- Function: carries force from a round pin to the flank of a curved slot, and so swings the jaw of an underwater claw.
- Pin: stainless steel, 5.45 mm in diameter where the part turns on it; it rocks about 8°.
- Slot: 7.8 mm wide, centreline radius 21 mm, in a hard-anodised aluminium jaw 6.2 mm thick. The part slides 14.6 mm along it.
- The slot's ends will be cut to suit; there is room for a part up to 13 mm long.
- Side faces: lugs 6.6 mm apart keep the part in place.
- Force: up to 2.94 kN on either flank, and 1.9 kN on the leading end when the jaw reaches its open stop.
- Sea water is the only lubricant, with some grit.
- 300 a year.

A bare pin or roller would touch the aluminium flank along a line. This block is curved to the slot's own radius, so it lies flat on it. It is 11 mm long with 2.5 mm corners, which leaves about 5.2 mm of contact on the hollow flank, the shorter of the two: 2,940 / (5.2 x 6.2) = 91 MPa.

The width is 7.65 mm, 0.15 mm less than the slot, to leave room for a coat and for sliding. The 5.55 mm bore likewise leaves room for the coat on the 5.45 mm pin. About 1 mm of wall remains at the flanks. At 6.2 mm thick, the shoe has 0.2 mm to each lug.

Stainless steel 316 stands up to the sea. It is milled from square bar in two set-ups, the bore reamed, and the edges tumbled so that they don't scrape the anodising. A PTFE coat lets it run in water alone. The coat also keeps steel off steel at the pin; once it wears through, the two may gall, and the shoe must be changed.

The part in CadQuery (millimetres):

```python
"""Drive shoe. It turns on the pin and slides in the jaw's slot."""

from math import sqrt
import cadquery as cq

SLOT_R = 21
SCREW_CHAMFER = 0.3
ROOT_T = 6.2
SLOT_W, SLOT_CORNER_R = 7.8, 2.5
SHOE_L, SHOE_BORE, SHOE_PLAY = 11, 5.55, 0.15  # bore and play leave room for the coats


def shoe_outline():
    """Round its bore; the slot's centre lies toward -y."""
    width = SLOT_W - SHOE_PLAY
    x = SHOE_L / 2
    outer_y = sqrt((SLOT_R + width / 2) ** 2 - x**2) - SLOT_R
    inner_y = sqrt((SLOT_R - width / 2) ** 2 - x**2) - SLOT_R
    return (
        cq.Workplane("XY")
        .moveTo(x, inner_y)
        .lineTo(x, outer_y)
        .threePointArc((0, width / 2), (-x, outer_y))
        .lineTo(-x, inner_y)
        .threePointArc((0, -width / 2), (x, inner_y))
        .close()
    )


# the lugs beside it keep it in the slot
shoe = (
    shoe_outline()
    .extrude(ROOT_T / 2, both=True)
    .edges("|Z")
    .fillet(SLOT_CORNER_R)
    .faces(">Z")
    .workplane(origin=(0, 0, 0))
    .hole(SHOE_BORE)  # H7
    .edges()
    .filter(lambda e: e.IsClosed())
    .chamfer(SCREW_CHAMFER)
)

result = shoe
```
